A microplate sealer has a cabinet behind its track, and this part is the cabinet's floor, lying directly on the bench under a machine of at most 22 kg. Measured from the middle of its rear edge, it carries an 8 mm bulkhead, centred 346 mm forward, with M3 threads 7.5 mm deep at -90, 0 and 90 mm across; two cleats for the cover, with M3 threads at ±105 mm across, 51 and 69 mm forward; and an earth joint at -85, 255 mm, where two M4 ring lugs of 0.8 mm lie between two toothed washers of 0.5 mm. The cover is 222 mm wide inside and ends 350 mm forward, the machine is wiped daily with 70% ethanol, and 80 are needed a year.

Nothing may stand out below a floor that lies on the bench. A flat plate of 6061 aluminium, 222 x 350 x 6 mm, is laser-cut, drilled and anodised, which needs no tooling at 80 a year.

Seven M3 screws come up from below, three into the bulkhead and four into the cleats. Their holes are countersunk 6.3 mm wide, so the heads lie flush. An M3 x 12 reaches 12 - 6 = 6 mm into the bulkhead, short of the end of its 7.5 mm thread.

The earth joint has an M4 thread in the plate itself. Lugs and washers take up 2 x 0.8 + 2 x 0.5 = 2.6 mm, so an M4 x 8 screw enters 5.4 mm and stays inside the 6 mm plate. In a 5 mm plate its end would stand 0.4 mm out and rock the cabinet. Anodising insulates, but the washers' teeth bite through it.

The model, in build123d:

```python
"""Cabinet base."""

from build123d import *

UP = (0, 0, 1)
DOWN = (0, 0, -1)
FRONT = (0, 1, 0)
RIGHT = (1, 0, 0)
LEFT = (-1, 0, 0)
BELOW = (Align.CENTER, Align.CENTER, Align.MAX)
CUT = Mode.SUBTRACT


def grid(us, vs):
    return [(u, v) for u in us for v in vs]


def pair(half, middle=0):
    return middle - half, middle + half


CLEAR = {2.5: 2.9, 3: 3.4, 3.5: 3.9, 4: 4.5, 5: 5.5, 6: 6.6}
SINK = {3: 6.3, 3.5: 8.2, 4: 9.4, 5: 10.4, 6: 12.6}  # ISO 15065
CAB_W = 225
CAB_D = 350
COVER_T = 1.5
BASE_T = 6
BULK_T = 8
CAB_X = CAB_W / 2 - COVER_T
BULK_Y = CAB_D - BULK_T
CHASSIS_EARTH = (-85, 255)
BULK_FEET = (-90, 0, 90)
CLEAT_Y = 60
CLEAT = (12, 30, 15)


def at(point, way=UP, x=None):
    """A place whose z points along way."""
    return Plane(point, x_dir=x or (FRONT if way in (LEFT, RIGHT) else RIGHT), z_dir=way).location


def on_z(z, points, about=(0, 0)):
    return [(x + about[0], y + about[1], z) for x, y in points]


def block(xs, ys, zs, mode=Mode.ADD):
    with Locations((min(xs), min(ys), min(zs))):
        Box(abs(xs[1] - xs[0]), abs(ys[1] - ys[0]), abs(zs[1] - zs[0]), align=Align.MIN, mode=mode)


def drill(points, way, d, depth, sink=0):
    """Holes into a face that looks along way."""
    with Locations(*[at(p, way) for p in points]):
        Cylinder(d / 2, depth, align=BELOW, mode=CUT)
        if sink:
            Cone(d / 2, sink / 2, (sink - d) / 2, align=BELOW, mode=CUT)


def countersink(points, way, m, depth):
    """In thin sheet the hole is wider, so that a land is left."""
    drill(points, way, max(CLEAR[m], round(SINK[m] - 1.4 * depth, 1)), depth, SINK[m])


with BuildPart() as base:
    block(pair(CAB_X), (0, CAB_D), (0, BASE_T))
    countersink(on_z(0, grid(BULK_FEET, [BULK_Y + BULK_T / 2])), DOWN, 3, BASE_T)
    countersink(on_z(0, grid(pair(CAB_X - CLEAT[0] / 2), pair(9, CLEAT_Y))), DOWN, 3, BASE_T)
    drill(on_z(BASE_T, [CHASSIS_EARTH]), UP, 4, BASE_T)

result = base.part
```
